Between a packing arm's foot and the cabinet that carries it lies a plate that covers the seam round the cabinet's load-bearing top plate. From the arm's axis, x to the door, that seam lies 128 to 128.5 mm forward and 150 to 150.5 mm to each side; the roof's opening, its outer edge, has square corners. The foot measures 170 x 280 mm and is held by eight M10 bolts at (±72, ±126) and (±62, ±62). Two 8 mm dowels, pressed into the top plate at (-25, -125) and (25, 125), locate it. Cables rise through a 60 mm hole on the axis, and a key must reach six screws from below at x = -68, -15 and 36, y = ±89.5, through 15 mm holes. Both arm drives together can bring 860 N m. The yearly need is 60.

The plate is clamped flat between two steel faces, so it sees pressure and almost no bending. 860 N m over bolt rows 144 mm apart makes about 6 kN; on a strip 20 x 280 mm that is 1 MPa. Aluminium 6061-T6, 6 mm thick, carries this easily. It's left unpainted because a thick paint layer under the bolts would creep and cost preload.

It is laser-cut, with every hole in the same program. The outline is 235 x 304 mm with corners of 3. It covers the seam by 2.5 mm at the front and 1.5 mm at the sides. The two front corners set the rounding: with 8 mm, the opening's corner would lie √(5.5² + 6.5²) = 8.5 mm from the rounding's centre, and 0.5 mm of the seam would stay open into the cabinet. With 3 mm it lies √(0.5² + 1.5²) = 1.6 mm from the centre, so the plate covers the seam there by 1.4 mm.

The dowels locate the foot directly on the top plate, so here they pass through 9 mm clearance holes. The M10 bolts get 11 mm. With the 60 mm cable hole and the six 15 mm key holes, nothing on the plate needs a fit or a machined face.

The part in CadQuery (millimetres):

```python
"""Mounting plate."""

import cadquery as cq

CLEAR = {3: 3.4, 4: 4.5, 5: 5.5, 6: 6.6, 8: 9, 10: 11}


def grid(us, vs):
    return [(u, v) for u in us for v in vs]


def both(size, middle=0):
    return (middle - size, middle + size)


ARM_PLATE_HALF = 150
MOUNT_X, MOUNT_THICK = (-232, 3), 6
SHOULDER = cq.Vector(-128, 0, 1242)
FOOT_HOLE = 80
FOOT_BOLTS = grid(both(72), both(126)) + grid(both(62), both(62))
FOOT_DOWELS = [(-25, -125), (25, 125)]
CHEEK_IN = 82
CHEEK_THICK = 15
CHEEK_MID = CHEEK_IN + CHEEK_THICK / 2
CHEEK_SCREWS = (-68, -15, 36)
KEY_HOLE = 15
SUNK_SCREWS = grid(CHEEK_SCREWS, both(CHEEK_MID))

plate = (
    cq.Workplane("XY")
    .moveTo(sum(MOUNT_X) / 2 - SHOULDER.x, 0)
    .rect(MOUNT_X[1] - MOUNT_X[0], 2 * (ARM_PLATE_HALF + 2))  # covers the square corners of the roof's opening
    .extrude(MOUNT_THICK)
    .edges("|Z")
    .fillet(3)
    .faces(">Z")
    .workplane(origin=(0, 0, 0))
    .hole(FOOT_HOLE - 20)  # cable way
    .pushPoints(FOOT_BOLTS)
    .hole(CLEAR[10])
    .pushPoints(SUNK_SCREWS)
    .hole(KEY_HOLE)
    .pushPoints(FOOT_DOWELS)
    .hole(CLEAR[8])
)

result = plate
```
